Job: carry the drive for a robot's tool flange through the forearm, from a coupling at the elbow to a bevel gear at the wrist. x is measured from the elbow axis.
- Coupling, bore 17, with its inner step at x = 125.
- Bevel gear, bore 17, whose front face lies at x = 982.5.
- Both take a square-ended key 5 x 5 x 16, and are held by a washer and an M6 screw on the shaft's end.
- Ball bearings with 17 mm bores at x 146, 503 and 959, each 5 mm wide.
- It runs inside a turning tube with a Ø22 bore.
- Torque 3.3 N m rated, 10 peak, at 2,870 rpm.
- 300 a year.

Every neighbour has a 17 mm bore, so the shaft needs no steps at all. Ready-ground, hardened shafting is straight and to size as bought; its skin is too hard for a saw, so it is cut to 857.5 mm with an abrasive wheel, and only its ends are worked.

Each end has a 5 mm keyway, 3 mm deep, that runs out of the end face, so the key slides in with its hub. A carbide cutter mills it through the hard skin. An M6 thread 15 mm deep in each end takes the screw, and lies in the soft core.

Each end has a 0.5 mm chamfer, ground through the hard skin. Sharp ends would catch and score the bearings that the shaft is pushed through.

Strength is no issue: even on the 14 mm left beside a keyway, 10 N m gives 16 × 10,000 / (π × 14³) = 19 MPa. Twist matters more for accuracy. At the rated torque it is 3.3 × 0.8575 / 656 = 0.0043 rad, a quarter of a degree, before the gears behind it reduce it.

The longest free span between bearings is 456 mm. A 17 mm shaft whirls there at about 9,800 rpm, more than three times its speed.

CAD program (build123d, mm):

```python
"""Inner shaft. It lies along z, which is the brief's x: z = 0 is the elbow axis."""

import math
from typing import NamedTuple
from build123d import *

PITCH = {3: 0.5, 4: 0.7, 5: 0.8, 6: 1, 8: 1.25, 10: 1.5, 12: 1.75, 16: 2, 20: 2.5}  # ISO 261, coarse
POINT = math.tan(math.radians(20))
SLIP = 0.02  # off the diameter of a shaft in a keyed hub
CENTRE = [(0, 0)]


def top(z, x=0, y=0):
    return Plane((x, y, z), (1, 0, 0), (0, 0, 1))


def under(z, x=0, y=0):
    return Plane((x, y, z), (1, 0, 0), (0, 0, -1))


def polar(r, angle, x=0, y=0):
    return x + r * math.cos(math.radians(angle)), y + r * math.sin(math.radians(angle))


def ring(count, circle, start=None):
    """Points on a pitch circle; the first lies half a step from x."""
    return [polar(circle / 2, (180 / count if start is None else start) + 360 * k / count) for k in range(count)]


class Holes(NamedTuple):
    """Holes that go into a face: "drill", "flat" (a flat-bottomed drill), "ream" or "tap". sink: diameter and height of a counterbore above that face. edge: chamfer of the mouth."""

    plane: Plane
    points: list
    d: float
    depth: float
    kind: str = "drill"
    sink: tuple = ()
    fine: float = 0
    point: float = POINT
    edge: float = 0

    @property
    def pitch(self):
        return self.fine or PITCH[self.d]

    @property
    def drill(self):
        """Diameter and full depth of the drill."""
        if self.kind == "tap":
            return round(self.d - self.pitch + 0.001, 1), self.depth + 3 * self.pitch
        if self.kind == "ream":
            return round(self.d - (0.2 if self.d < 13 else 0.5), 1), self.depth + 1
        return self.d, self.depth

    @property
    def profile(self):
        d, deep = self.drill
        steps = [(self.d / 2, -self.depth), (d / 2, -self.depth)] if d < self.d else []
        mouth = [(0, self.sink[1]), (self.sink[0] / 2, self.sink[1]), (self.sink[0] / 2, 0)] if self.sink else [(0, 0)]
        rim = [(self.d / 2 + self.edge, 0), (self.d / 2, -self.edge)] if self.edge else [(self.d / 2, 0)]
        return [*mouth, *rim, *steps, (d / 2, -deep), (0, -deep - self.point * d / 2 * (self.kind != "flat"))]

    def places(self, lift=0):
        return [self.plane.location * Pos(u, v, lift) for u, v in self.points]

    def threads(self):
        return [{"male": False, "d": self.d, "pitch": self.pitch, "from": list(a.position), "to": list(b.position)} for a, b in zip(self.places(), self.places(-self.depth))]


def tapped(plane, points, size, depth, sink=(), fine=0):
    return Holes(plane, points, size, depth, "tap", sink, fine)


class Flat(NamedTuple):
    """A milled face or pocket about the plane's origin; without a corner radius the cutter runs out all round."""

    plane: Plane
    w: float
    h: float
    rise: float
    corner: float = 0


class Key(NamedTuple):
    """A DIN 6885 key and its depths in shaft and hub; form A has round ends, form B square ones."""

    w: float
    h: float
    length: float
    shaft: float
    hub: float
    form: str = "A"


KEY_5 = Key(5, 5, 16, 3, 2.3, "B")
KEY_IN = KEY_5.length / 2 + 0.2  # its middle from the shaft's end


class Bearing(NamedTuple):
    name: str
    bore: float
    outside: float
    width: float


B6203 = Bearing("BEARING 6203", 17, 40, 12)
CROSS = 1000  # the cross shafts and the apex of their bevel gears
SLEEVE_SEAT = 92  # each bearing sleeve's flange lies so far from its bevel gear's apex


class Sleeve(NamedTuple):
    """A bearing sleeve for a short bevel shaft; z = 0 is its flange's seat."""

    d: float
    mount: float  # its nose from the bevel gear's apex
    web: float  # the bevel gear's front from the apex

    @property
    def nose(self):
        return self.mount - SLEEVE_SEAT

    @property
    def screws(self):
        return ring(4, self.d + 15)

    @property
    def profile(self):
        r, seat = (self.d - SLIP) / 2, B6203.outside / 2
        inner, outer = self.nose + B6203.width, SLEEVE_FLANGE - B6203.width
        return [(seat, self.nose, 0.5), (r, self.nose, 1), (r, 0), (self.d / 2 + 15, 0, 0.5), (self.d / 2 + 15, SLEEVE_FLANGE, 0.5), (seat, SLEEVE_FLANGE, 0.5), (seat, outer), (17.5, outer), (17.5, inner), (seat, inner)]

    @property
    def ends(self):
        return self.web + 0.5 - SLEEVE_SEAT, GEAR_FACE + GEAR_WIDTH - 0.5 - SLEEVE_SEAT

    @property
    def shaft_profile(self):
        r, (a, b) = (SHAFT - SLIP / 2) / 2, self.ends
        inner, outer = self.nose + B6203.width, SLEEVE_FLANGE - B6203.width
        return [(0, a), (r, a, 0.5), (r, inner), (11, inner, 0.3), (11, outer, 0.3), (r, outer), (r, b, 0.5), (0, b)]

    @property
    def keys(self):
        return self.ends[0] + KEY_IN, self.ends[1] - KEY_IN


SHAFT, SLEEVE_FLANGE = 17, 10
GEAR_FACE, GEAR_WIDTH = 112, 12  # the spur trains lie so far from the forearm's axis
SMALL_SLEEVE = Sleeve(60, 36, 17.5)
COUPLING_STEP = 125
INNER_ENDS = (COUPLING_STEP, CROSS - SMALL_SLEEVE.web)
INNER_KEYS = (INNER_ENDS[0] + KEY_IN, INNER_ENDS[1] - KEY_IN)
END_THREAD = 15


def broken(profile):
    """The outline with each corner that has a third number chamfered by it."""
    out = []
    for k, (r, z, *c) in enumerate(profile):
        if not c:
            out.append((r, z))
            continue
        for other in (profile[k - 1], profile[(k + 1) % len(profile)]):
            f = c[0] / math.hypot(other[0] - r, other[1] - z)
            out.append((r + f * (other[0] - r), z + f * (other[1] - z)))
    return out


def half_plane(plane):
    return Plane(plane.origin, plane.x_dir, -plane.y_dir)


def turned(profile, plane=Plane.XY, mode=Mode.ADD):
    """Revolves an outline of (radius, height) about the plane's normal."""
    with BuildSketch(half_plane(plane)) as half:
        Polygon(*broken(profile), align=None)
    revolve(half.sketch, Axis(plane.origin, plane.z_dir), mode=mode)


def rod(d, start, end, plane=Plane.XY, mode=Mode.ADD, bore=0):
    turned([(bore / 2, start), (d / 2, start), (d / 2, end), (bore / 2, end)], plane, mode)


def slab(plane, w, h, depth, corner=0, taper=0, mode=Mode.ADD):
    with BuildSketch(plane) as outline:
        RectangleRounded(w, h, corner) if corner else Rectangle(w, h)
    extrude(outline.sketch, depth, plane.z_dir, taper=taper, mode=mode)


def cutter(cut):
    with BuildPart() as tool:
        if isinstance(cut, Flat):
            slab(Plane.XY, cut.w, cut.h, cut.rise, cut.corner)
        else:
            turned(cut.profile)
    return [at * tool.part.solid() for at in (cut.places() if isinstance(cut, Holes) else [cut.plane.location])]


def machine(*cuts):
    """Takes milled faces and seats off the piece in hand, then its holes."""
    for cut in sorted(cuts, key=lambda c: isinstance(c, Holes)):
        add(cutter(cut), mode=Mode.SUBTRACT)


def keyway(key, shaft, z):
    """A keyway on the +x side of a shaft along z: closed for a round-ended key, and running out of the shaft's end for a square-ended one."""
    return Flat(Plane((shaft / 2 - key.shaft, 0, z), (0, 0, 1), (1, 0, 0)), key.length + (key.w + 1 if key.form == "B" else 0.2), key.w, key.shaft + 1, key.w / 2 - 0.01)


def end_threads(start, end):
    return tapped(under(start), CENTRE, 6, END_THREAD), tapped(top(end), CENTRE, 6, END_THREAD)


with BuildPart() as shaft:
    rod(SHAFT, *INNER_ENDS)
    chamfer(shaft.edges().filter_by(GeomType.CIRCLE), 0.5)  # leads the ends through the bearings
    machine(*end_threads(*INNER_ENDS), *(keyway(KEY_5, SHAFT, z) for z in INNER_KEYS))

result = shaft.part
```
